The drone's lithium cell needs a hard tray that children can slide in and out; a lid closes it for good. Make 200,000 a year.

Datum: centre line of the bay's floor, y 0 at the cell's front face, y toward the tail. The cell is 20 wide, 42 ±0.5 long and 8 high, with 2 mm foam behind it. Its connector, 9 x 4.2 mm, is centred at z 6.45 and reaches y −4.9; its flange is 11 wide and 0.8 thick, front face at y −4.1. Hold it there against plugging.

The bay is 22.9 mm wide at the floor, 23.7 at its roof (z 10.55). Stops at x ±4.9 to ±5.95 have their faces at y −5.0. The lid meets the tray at z 8.55. The floor ends in a springy tongue 0.95 mm thick, its top at z 0, with a window 4.8 mm wide and 3.5 long, ending at y 42.7. It must hold 13 N rearward. Stay ahead of y 50.5.

The tray should be light, tough and slippery, and it must weld to its lid; polypropylene does all four. It is injection moulded with 0.7 mm walls, 49.1 mm long and 23.2 mm wide at the lid. Its sides lean in by 2° like the bay's. Turned over, it does not go fully in, as the barb would hit the rear edge of the bay's roof. The nose tapers over 3.5 mm, which lets a child find the opening.

The connector drops into a notch in the front wall, and its flange sits in a 1 mm gap between that wall and two ribs. Plugging forces therefore go into the tray and not into the cell.

Under the tail end, a barb 4 mm wide and 1.2 mm deep engages the tongue. Its front is a ramp that pushes the tongue down on the way in; its rear face is square. At 13 N the face bears with 13 / (4 x 0.95) = 3.4 MPa. Behind, a thin fin with a 1.8 mm bead gives the fingers a grip, and ends at y 49.8.

The part in FreeCAD (millimetres):

```python
"""Battery case. Here y 0 lies 13 mm behind the cell's front face, and z 0 lies 8.45 mm below the bay's floor."""

import math
import FreeCAD as App
import Part
from FreeCAD import Vector

SEAM_Z = 19
BELLY_Z = 7.5
DRAFT = 2
PLAY = 0.1
RIB_DRAFT = 0.7
HALF_W = 13
BELLY_WALL = 0.95
FLOOR_Z = BELLY_Z + BELLY_WALL
POWER_W = 9
POWER_H = 4.2
POWER_Z = 14.9
POWER_HEAD_L = 4.9
POWER_FLANGE_T = 0.8
CELL_L = 42
CELL_Y = -13
CASE_WALL, CASE_HALF_W, CASE_SEAM_Z, CASE_EDGE, LID_EDGE = 0.7, 11.6, 17, 2, 1.1
CASE_Z, CASE_TOP_Z = FLOOR_Z + PLAY / 2, SEAM_Z - 2 * PLAY  # leaves the cell 0.9 to swell
CELL_PAD_ROOM = 1.5
CASE_Y, CASE_END_Y = CELL_Y - POWER_HEAD_L, CELL_Y + CELL_L + CELL_PAD_ROOM + CASE_WALL
CASE_NOSE_L, CASE_NOSE_SIDE, CASE_NOSE_UNDER, CASE_NOSE_OVER = 3.5, 1.6, 1.3, 1  # the pack's nose tapers all round, to find the bay
LID_TAB_DEPTH = 0.8
GRIP_L, GRIP_T, GRIP_Z, GRIP_BEAD = 5.5, 1, 12, 1.8
BARB_W, BARB_H, BARB_RAMP, BARB_LAND, BARB_Y = 4, 1.2, 2.2, 0.8, 29.5  # under the pack; y of its square face


def slope(degrees):
    return math.tan(math.radians(degrees))


def rounded_wire(points, radii):
    """A closed outline through points, each corner rounded by its radius (0 keeps it sharp)."""
    corners = []
    for i, (p, r) in enumerate(zip(points, radii)):
        back = (points[i - 1] - p).normalize()
        ahead = (points[(i + 1) % len(points)] - p).normalize()
        half = back.getAngle(ahead) / 2
        trim = r / math.tan(half)
        middle = p + (back + ahead).normalize() * (r / math.sin(half) - r)
        corners.append((p + back * trim, middle, p + ahead * trim))
    edges = []
    for i, (start, middle, end) in enumerate(corners):
        if radii[i] > 0:
            edges.append(Part.Arc(start, middle, end).toShape())
        edges.append(Part.LineSegment(end, corners[(i + 1) % len(corners)][0]).toShape())
    return Part.Wire(edges)


def side_prism(points, half_w):
    """A (y, z) profile, extruded half_w to each side of x 0."""
    corners = [Vector(-half_w, y, z) for y, z in points]
    return Part.Face(Part.makePolygon(corners + corners[:1])).extrude(Vector(2 * half_w, 0, 0))


def post(at, root_z, tip_z, d):
    """A round boss, d across at its tip and drafted toward its root."""
    height = abs(tip_z - root_z)
    return Part.makeCone(d / 2 + height * slope(RIB_DRAFT), d / 2, height,
                         Vector(*at, root_z), Vector(0, 0, math.copysign(1, tip_z - root_z)))


def rib(xs, ys, root_z, tip_z):
    """A rib between xs and ys at its tip, drafted toward its root."""
    (x0, x1), (y0, y1) = sorted(xs), sorted(ys)

    def outline(z, grow):
        corners = [Vector(x0 - grow, y0 - grow, z), Vector(x1 + grow, y0 - grow, z),
                   Vector(x1 + grow, y1 + grow, z), Vector(x0 - grow, y1 + grow, z)]
        return Part.makePolygon(corners + corners[:1])

    grow = abs(tip_z - root_z) * slope(RIB_DRAFT)
    return Part.makeLoft([outline(root_z, grow), outline(tip_z, 0)], True, True)


def about(middle, size):
    return middle - size / 2, middle + size / 2


def pack_section(y, wall, side_in=0.0, under=0.0, over=0.0):
    """The battery pack's outline across y: widest at its seam, and drafted like the bay, so that it goes in one way up."""
    half, low, high = CASE_HALF_W - side_in - wall, CASE_Z + under + wall, CASE_TOP_Z - over - wall
    side = [(half - (CASE_SEAM_Z - low) * slope(DRAFT), low), (half, CASE_SEAM_Z), (half - (high - CASE_SEAM_Z) * slope(DRAFT), high)]
    points = [Vector(x, y, z) for x, z in side] + [Vector(-x, y, z) for x, z in side[::-1]]
    low_r = CASE_EDGE - wall
    high_r = (LID_EDGE - wall) * (high - CASE_SEAM_Z) / (CASE_TOP_Z - wall - CASE_SEAM_Z)
    return rounded_wire(points, [low_r, 0, high_r, high_r, 0, low_r])


def pack_body(wall=0.0):
    """The battery pack's outer body, or with wall the room in it."""
    nose_y, shift = CASE_Y + wall, wall / 5  # the shift keeps the wall even on the taper
    left = 1 - (wall - shift) / CASE_NOSE_L
    ends = [(nose_y, 1), (CASE_END_Y - wall, -1)]
    front, back = ([(y + way * abs(z - CASE_SEAM_Z) * slope(RIB_DRAFT), z) for z in (BELLY_Z, CASE_SEAM_Z, SEAM_Z)] for y, way in ends)
    body = Part.makeLoft([pack_section(nose_y, wall, CASE_NOSE_SIDE * left, CASE_NOSE_UNDER * left, CASE_NOSE_OVER * left),
                          pack_section(CASE_Y + CASE_NOSE_L + shift, wall),
                          pack_section(CASE_END_Y + 1, wall)], True, True)
    return body.common(side_prism(back + front[::-1], HALF_W))


def make_battery_case():
    """The tray of the pack's hard shell. It holds the connector by its flange, and carries the latch's barb and the grip"""
    flange_end_y = CASE_Y + CASE_WALL + POWER_FLANGE_T + 2 * PLAY
    rib_room = pack_body(CASE_WALL / 2)
    ribs = []
    for side in (-1, 1):
        flange_rib = rib((side * (POWER_W / 2 + 2 * PLAY), side * CASE_HALF_W), (flange_end_y, flange_end_y + CASE_WALL), CASE_Z, CASE_SEAM_Z - LID_TAB_DEPTH - 2 * PLAY)
        ribs.append(flange_rib.common(rib_room))

    grip = rib(about(0, GRIP_T), (CASE_END_Y - CASE_WALL / 2, CASE_END_Y + GRIP_L - GRIP_BEAD / 2), CASE_SEAM_Z, GRIP_Z)
    bead = post((0, CASE_END_Y + GRIP_L - GRIP_BEAD / 2), CASE_SEAM_Z, GRIP_Z, GRIP_BEAD)
    case = pack_body().fuse(grip).fuse(bead)
    case = case.cut(pack_body(CASE_WALL))
    above_seam = Part.makeBox(2 * HALF_W, CASE_END_Y + GRIP_L - CASE_Y + 2, SEAM_Z - CASE_SEAM_Z,
                              Vector(-HALF_W, CASE_Y - 1, CASE_SEAM_Z))
    case = case.cut(above_seam)
    for flange_rib in ribs:
        case = case.fuse(flange_rib)
    case = case.cut(rib(about(0, POWER_W + PLAY), (CASE_Y - 1, CASE_Y + CASE_WALL + 2 * PLAY), CASE_SEAM_Z, POWER_Z - POWER_H / 2))
    barb = side_prism([(BARB_Y - BARB_LAND - BARB_RAMP, CASE_Z), (BARB_Y - BARB_LAND, CASE_Z - BARB_H), (BARB_Y, CASE_Z - BARB_H), (BARB_Y, CASE_Z)], BARB_W / 2)
    return case.fuse(barb).removeSplitter()


result = make_battery_case()
Part.show(result)
```
